This is one side half of the flooded body of an underwater hand vacuum, 50,000 a year. Take x along the pump axis from the nose, y across and z up; the other half meets it at y = 0.

It continues a nose cap from x = 27.7, which hooks on at z = 34.4. Below, a separate latch holds the cap: an arm of 16 × 1.6 mm in this body's belly, whose head sits between x = 71.4 and 85. It holds a filter collar at x = 36.4 (its filter, 90 × 52 mm and centred at z = 2.5, must pass), a 2 mm guard plate at x = 155.5, and a 62 mm pod on the axis, whose two shoulders leave a gap from x = 186 to 187.9. A 29 mm pole connector lies at z = 52, with cross holes of 7.1 mm at x = 200 and 228. Three 2.9 × 25 mm tapping screws join the halves, one at x = 112, z = 43 and two through these holes. The pod's screw lug faces it at x = 238.5, y = -30.5, z = -21.

The impeller, near x = 166, sends 23 L/min out through this side. The connector pushes sideways with up to 370 N. Pool water and sun.

The half has to locate its neighbours and stand in the sun, so it is moulded in ASA, which weathers well. Everything draws along Y, with draft on all but the seam's recess, the pod screw's hole and the latch's slot, which are at most 8.2 mm deep. That lets cross walls for the collar, guard and pod come straight out of one two-plate tool.

Walls are 2.4 mm. The pod's wall is 1.2 mm thick at the seam, thickens outward with its draft, and sits between the pod's two shoulders, so it stops the pod in both directions. Bosses of 6.6 mm take the long screws from the other half, and two of them pass through the connector's cross holes and pin it.

The outlet is a slot of about 10 × 59 mm. At 0.38 L/s through some 590 mm² the water leaves at 0.65 m/s. A recess along the seam takes the other half's lip and lines up the edges. In front, a stepped-in spigot 8 mm long carries the cap and half of its hook. The pod's screw sits in an oval pocket with a 2 mm floor.

The model, in CadQuery:

```python
"""Near shell."""

import math
import cadquery as cq

DRAFT, RIB_DRAFT = 1, 0.6
PILOT = 2.4
CLEAR = 3.2
HULL = [(-10, 31.5, 10, -23.5, 50.5), (28, 36, 15, -29.5, 52), (66, 39.5, 19.5, -34.5, 52.7), (105, 41, 22, -38.5, 52.5),
        (145, 39.5, 22, -40, 51.5), (185, 36.5, 21.5, -38, 50), (225, 34.5, 20.5, -35, 48), (263, 34, 20, -32, 46.5)]
WAIST = 6.5  # height of the main crease
CROWN, SHOULDER, BAND, FLANK = 1.5, 36, 9, 12  # slopes of the facets
SHOULDER_R, BILGE_R = 7, 5.5
OUTSIDE = 55  # clear of the hull's sides
WALL = 2.4
POLE_Z = 52
HUMP_R, HUMP_FLARE, HUMP_RAMP, HUMP_KNEE, HUMP_BLEND, HUMP_END = 20, 8, 16, 171, 150, 249
TAIL = [(-20, -89), (246.9, -32.2, 17), (258.5, 62), (-20, 62)]  # side outline of the shell's rear end
SEAM = [(27.7, 80), (27.7, -13.5, 16), (43.7, -19.2), (52, -52), (280, -52), (280, 80)]  # all that lies behind the cap
SCOOP = ((189, -37), (237, -11.5), [(-4.4, 5.5), (3.6, -4.5), (70, -4.5), (70, 5.5)])  # along a line of the flank, its section
BEVEL = ((239, -12), (251.5, 14), [(-10, 6.2), (24, -15), (50, -15), (50, 6.2)])
SLOT_X, SLOT_Z, SLOT_W, SLOT_H = 166, -5.5, 10, 59
POCKET_X, POCKET_Z, POCKET_W, POCKET_H = 238.5, -21, 7.5, 18
LUG_Y, POCKET_FLOOR = 30.5, 2
SPIGOT_OUT, SPIGOT_IN, SPIGOT_L = 2.15, 4, 8  # under the cap's skirt
HOOK_X, HOOK_L, HOOK_W, HOOK_Z = 20.4, 3.5, 14, 34.4
SEAT_X, SEAT_T, CRADLE_X, CRADLE_T = 36.4, 1.4, 186.6, 1.2  # cross walls for the bag's collar and the pod
LIP_H = 1.4  # stepped seam between the halves
HUMP_SCREWS = [(112, 43, 13), (200, POLE_Z, 17.2), (228, POLE_Z, 17.2)]  # x, z, y of the head's seat, on the far side
HUMP_BOSS = 6.6
CATCH_X, CATCH_Z, CATCH_SLOPE = 39, -28.6, 6  # underside of the catch's tip
CATCH_W = 16
CATCH_T = 1.6
CATCH_FREE = 31
CATCH_L = 48.5
THUMB_TO = 25
CATCH_RIBS, CATCH_RIB_T, LATCH_PLAY = (70, 85), 1.4, 0.05
BAG_Z = 2.5
BAG_W, BAG_H = 90, 52
BAG_CORNERS = [(42.2, 13, 20), (32.8, BAG_H / 2, 8)]  # between its side and its top: y, z, radius
SEAT_PLAY = 0.2
GUARD_X = 155.5
GUARD_T = 2
POD_D = 62
CONNECTOR_D = 29


def sin(degrees):
    return math.sin(math.radians(degrees))


def cos(degrees):
    return math.cos(math.radians(degrees))


def tan(degrees):
    return math.tan(math.radians(degrees))


def across(x):
    """The cross plane at x: sketch axes Y and Z."""
    return cq.Plane.named("YZ", (x, 0, 0))


def beside(y):
    """The side plane at y, looking out of the near side: sketch axes X and Z."""
    return cq.Plane.named("XZ", (0, y, 0))


def shrunk(corners, inset):
    """Anticlockwise corners (u, v) or (u, v, radius), with every side moved inward."""
    moved = []
    for before, here, after in zip(corners[-1:] + corners[:-1], corners, corners[1:] + corners[:1]):
        point = cq.Vector(here[:2])
        a, b = (point - cq.Vector(before[:2])).normalized(), (cq.Vector(after[:2]) - point).normalized()
        point = point + cq.Vector(0, 0, 1).cross(a + b) * (inset / (1 + a.dot(b)))
        moved.append((point.x, point.y, *(r - inset * math.copysign(1, a.cross(b).z) for r in here[2:])))
    return moved


def outline(corners, plane):
    """A closed wire through corners (u, v), rounded where they are (u, v, radius)."""
    runs = []
    for before, here, after in zip(corners[-1:] + corners[:-1], corners, corners[1:] + corners[:1]):
        if len(here) == 2:
            runs.append([here])
            continue
        point, r = cq.Vector(here[:2]), here[2]
        a, b = (cq.Vector(before[:2]) - point).normalized(), (cq.Vector(after[:2]) - point).normalized()
        half = a.getAngle(b) / 2
        arc = (point + a * (r / math.tan(half)), point + (a + b).normalized() * (r / math.sin(half) - r), point + b * (r / math.tan(half)))
        runs.append([(p.x, p.y) for p in arc])
    path = cq.Workplane(plane).moveTo(*runs[0][0])
    for i, (start, *arc) in enumerate(runs):
        if i > 0:
            path = path.lineTo(*start)
        if arc:
            path = path.threePointArc(*arc)
    return path.close()


def box_corners(u0, u1, v0, v1, *radius):
    return [(u0, v0, *radius), (u1, v0, *radius), (u1, v1, *radius), (u0, v1, *radius)]


def flipped(corners):
    """The other half of a symmetric outline."""
    return [(u, -v, *radius) for u, v, *radius in corners[::-1]]


def bag_corners(grown, crown):
    """The bag's section about its own middle, grown all round; its top and bottom have draft toward the sides."""
    side = [*flipped(BAG_CORNERS), (BAG_W / 2, 0, 20), *BAG_CORNERS, (0, BAG_H / 2 + crown)]
    return shrunk([*side, *[(-y, -z, *radius) for y, z, *radius in side]], -grown)


def drafted(corners, start, end, draft):
    """A side outline drawn at y = start, which narrows by its draft on the way to y = end."""
    narrowed = shrunk(corners, abs(end - start) * tan(draft))
    wires = [outline(corners, beside(start)).val(), outline(narrowed, beside(end)).val()]
    return cq.Workplane(obj=cq.Solid.makeLoft(wires, True))


def wedge(corners):
    """A rib drawn in side view at its free edge, which thickens toward its root."""
    return drafted(corners, 2, -OUTSIDE, -RIB_DRAFT)


def hull_row(x):
    a, b = next(pair for pair in zip(HULL, HULL[1:]) if pair[1][0] >= x)
    return tuple(p + (q - p) * (x - a[0]) / (b[0] - a[0]) for p, q in zip(a, b))


def hull_section(row, inset, reach=None):
    """The faceted section; with reach, only its near half, which runs so far past the middle."""
    x, top, crease, belly, half = row
    crease_y = half - (crease - WAIST) * tan(BAND)
    top_y = (crease_y - (top - crease) * tan(SHOULDER)) / (1 - tan(CROWN) * tan(SHOULDER))
    belly_y = (half - (WAIST - belly) * tan(FLANK)) / (1 - tan(CROWN) * tan(FLANK))
    near = [(-top_y, top - top_y * tan(CROWN), SHOULDER_R), (-crease_y, crease), (-half, WAIST), (-belly_y, belly + belly_y * tan(CROWN), BILGE_R)]
    corners = shrunk([(0, top), *near, (0, belly), *[(-y, *rest) for y, *rest in near[::-1]]], inset)
    if reach is not None:
        corners = [(reach, corners[0][1] + reach * tan(CROWN)), *corners[1:5], (reach, corners[5][1] - reach * tan(CROWN))]
    return outline(corners, across(x))


def hump_section(x, inset, reach=None):
    """The hump's section: a round top on flaring sides, which ramps up to the pole's height."""
    blend = HUMP_BLEND * tan(HUMP_RAMP / 2)
    into = min(max(HUMP_KNEE + blend - x, 0), HUMP_BLEND * sin(HUMP_RAMP))
    centre = POLE_Z - (HUMP_BLEND - math.sqrt(HUMP_BLEND ** 2 - into ** 2)) - max(HUMP_KNEE + blend - x - into, 0) * tan(HUMP_RAMP)
    r, foot = HUMP_R - inset, 25
    side = [(-r * cos(HUMP_FLARE), centre + r * sin(HUMP_FLARE)), (-r / cos(HUMP_FLARE) - foot * tan(HUMP_FLARE), centre - foot)]
    rim = cq.Workplane(across(x))
    if reach is None:
        other = [(-y, z) for y, z in side]
        return rim.moveTo(*other[0]).threePointArc((0, centre + r), side[0]).lineTo(*side[1]).lineTo(*other[1]).close()
    top = (reach, centre + math.sqrt(r * r - reach * reach))
    middle = (-r * cos(45), centre + r * sin(45))
    return rim.moveTo(*top).threePointArc(middle, side[0]).lineTo(*side[1]).lineTo(reach, centre - foot).close()


def hull(inset, reach):
    return cq.Workplane(obj=cq.Solid.makeLoft([hull_section(row, inset, reach).val() for row in HULL]))


def hump(inset, reach):
    body = cq.Workplane(obj=cq.Solid.makeLoft([hump_section(x, inset, reach).val() for x in range(45, 262, 12)]))
    return body.intersect(drafted(box_corners(0, HUMP_END - inset, -50, 100), 2, 2 - OUTSIDE, DRAFT))


def side_prism(corners, inset):
    """A side outline drawn through the near half, with draft."""
    return drafted(shrunk(corners, inset - 2 * tan(DRAFT)), 2, -OUTSIDE, DRAFT)


def flank_cut(start, end, section, inset):
    """A facet cut along a line that lies on the near flank."""
    a, b = (cq.Vector(x, (WAIST - z) * tan(FLANK) - hull_row(x)[4], z) for x, z in (start, end))
    along = (b - a).normalized()
    plane = cq.Plane(a - along * 40, along.cross(cq.Vector(0, -cos(FLANK), -sin(FLANK))), along * -1)
    return outline(shrunk(section, -inset), plane).extrude(-140)


def skin(inset, reach):
    """The near half of the shell's skin, or of a surface so far inside it."""
    return (
        hull(inset, reach)
        .intersect(side_prism(TAIL, inset))
        .cut(flank_cut(*SCOOP, inset))
        .cut(flank_cut(*BEVEL, inset))
        .intersect(side_prism(SEAM, inset))
        .union(hump(inset, reach))
    )


def seam_band(outer, inner, depth):
    """A strip of the wall's edge along the top and the belly, drawn toward the near side."""
    def middle(inset):
        main, top = (
            cq.Workplane(obj=cq.Solid.extrudeLinear(part(inset, 0).faces(">Y").val().outerWire(), [], cq.Vector(0, -depth - 2, 0)))
            for part in (hull, hump)
        )
        return main.union(top)

    strip = middle(outer).cut(middle(inner)).translate((0, 2, 0))
    above = outline(box_corners(42 - depth, 242 + depth, 0, 80), beside(5)).extrude(20)
    below = outline(box_corners(100 - depth, 228 + depth, -50, 0), beside(5)).extrude(20)
    return strip.intersect(above.union(below))


def pocket(y, wall, depth):
    """The screw pocket, grown all round by wall, which widens outward from the side plane at y."""
    height, width = POCKET_H + 2 * wall, POCKET_W + 2 * wall
    flare = 2 * depth * tan(RIB_DRAFT)
    return (
        cq.Workplane(beside(y))
        .center(POCKET_X, POCKET_Z)
        .slot2D(height, width, 90)
        .workplane(offset=depth)
        .slot2D(height + flare, width + flare, 90)
        .loft(ruled=True)
    )


def shell_outside():
    """A solid near half with all that the outside shows."""
    spigot = (
        hull(SPIGOT_OUT, 0)
        .intersect(side_prism(SEAM, -SPIGOT_L))
        .intersect(outline(box_corners(0, 56, -60, 60), beside(2)).extrude(OUTSIDE + 2))
    )
    hook = [(HOOK_X - 0.4, HOOK_Z - 2), (HOOK_X + HOOK_L, HOOK_Z - 2), (HOOK_X + HOOK_L, HOOK_Z), (HOOK_X + HOOK_L - 1, HOOK_Z)]
    w, h = SLOT_W / 2 + 0.1, SLOT_H / 2 + 0.1
    outlet = drafted(box_corners(SLOT_X - w, SLOT_X + w, SLOT_Z - h, SLOT_Z + h, 3.5), -OUTSIDE, 27 - OUTSIDE, DRAFT)
    screw_hole = cq.Workplane(beside(4 - LUG_Y)).center(POCKET_X, POCKET_Z).circle(CLEAR / 2).extrude(8)
    return (
        skin(0, 0)
        .union(spigot)
        .union(drafted(hook, 0, -HOOK_W / 2, DRAFT))
        .cut(outlet)
        .cut(pocket(-LUG_Y - POCKET_FLOOR - 0.1, 0, 16))
        .cut(screw_hole)
    )


def shell_room():
    """The hollow of the near half, less its ribs and cross walls, and with its openings."""
    throat = hull(SPIGOT_IN, 1).intersect(outline(box_corners(10, 58, -60, 60), beside(2)).extrude(OUTSIDE + 2))
    room = skin(WALL, 1).union(throat)

    # Seat for the bag's collar, with a shelf that keeps the catch out of the suction
    shelf, leg = BAG_Z - BAG_H / 2 - 0.75, CATCH_RIBS[0]
    room = room.cut(wedge([(SEAT_X, 50), (SEAT_X, shelf - 1.15), (53.8, shelf - 1.15), (leg, -28.4), (leg, -42), (leg + CATCH_RIB_T, -42),
                           (leg + CATCH_RIB_T, -27.4), (54, shelf), (SEAT_X + SEAT_T, shelf), (SEAT_X + SEAT_T, 50)]))
    room = room.cut(wedge(box_corners(CATCH_RIBS[1], CATCH_RIBS[1] + CATCH_RIB_T, -42, -30)))

    # Groove for the guard
    inside_hull = hull_section(hull_row(GUARD_X - 4), WALL + 2.6).extrude(10)
    inside_hump = hump_section(GUARD_X - 4, WALL + 2).extrude(10)
    for x in (GUARD_X - 1.7, GUARD_X + GUARD_T + 0.7):
        room = room.cut(wedge(box_corners(x, x + 1, -50, 80)).cut(inside_hull).cut(inside_hump))

    # Cradle for the pod and the connector
    room = room.cut(wedge(box_corners(CRADLE_X, CRADLE_X + CRADLE_T, -50, 80)))
    room = room.cut(pocket(-LUG_Y - 0.1, 1.8, 18))
    pod = cq.Workplane(across(CRADLE_X - 2)).circle(POD_D / 2 + 0.2).extrude(80)
    connector = cq.Workplane(across(CRADLE_X - 2)).center(0, POLE_Z).circle(CONNECTOR_D / 2 + 0.15).extrude(80)
    collar = outline(bag_corners(SEAT_PLAY, 0.35), across(SEAT_X - 2)).extrude(6).translate((0, 0, BAG_Z))
    window = CATCH_X + THUMB_TO + 0.4  # for the catch's arm and its thumb pad
    arm = drafted([(34, -37), (window, -37), (window, -29.5), (48, -26.2), (34, -26.2)], 1, 1 - (CATCH_W / 2 + 1.4), DRAFT)
    latch = (
        cq.Workplane()
        .box(CATCH_L - CATCH_FREE + 2, CATCH_W + 0.4, CATCH_T + 2 * LATCH_PLAY)
        .translate(((CATCH_FREE + CATCH_L) / 2, 0, CATCH_T / 2))
        .rotate((0, 0, 0), (0, 1, 0), CATCH_SLOPE)
        .translate((CATCH_X, 0, CATCH_Z))
    )
    for opening in (pod, connector, collar, arm, latch):
        room = room.union(opening)

    # Screw bosses, with cored holes that narrow by their pins' draft
    for x, z, seat in HUMP_SCREWS:
        boss = cq.Solid.makeCone(HUMP_BOSS / 2 - 2 * tan(RIB_DRAFT), HUMP_BOSS / 2 + 24 * tan(RIB_DRAFT), 26,
                                 cq.Vector(x, 2, z), cq.Vector(0, -1, 0))
        depth = max(seat, 15.8) + 0.5
        pilot = cq.Solid.makeCone(PILOT / 2, PILOT / 2 - depth * tan(RIB_DRAFT), depth, cq.Vector(x, 0.5, z), cq.Vector(0, -1, 0))
        room = room.cut(cq.Workplane(obj=boss)).union(cq.Workplane(obj=pilot))
    return room.union(seam_band(1.1, 3, LIP_H + 0.2))


result = shell_outside().cut(shell_room())
```
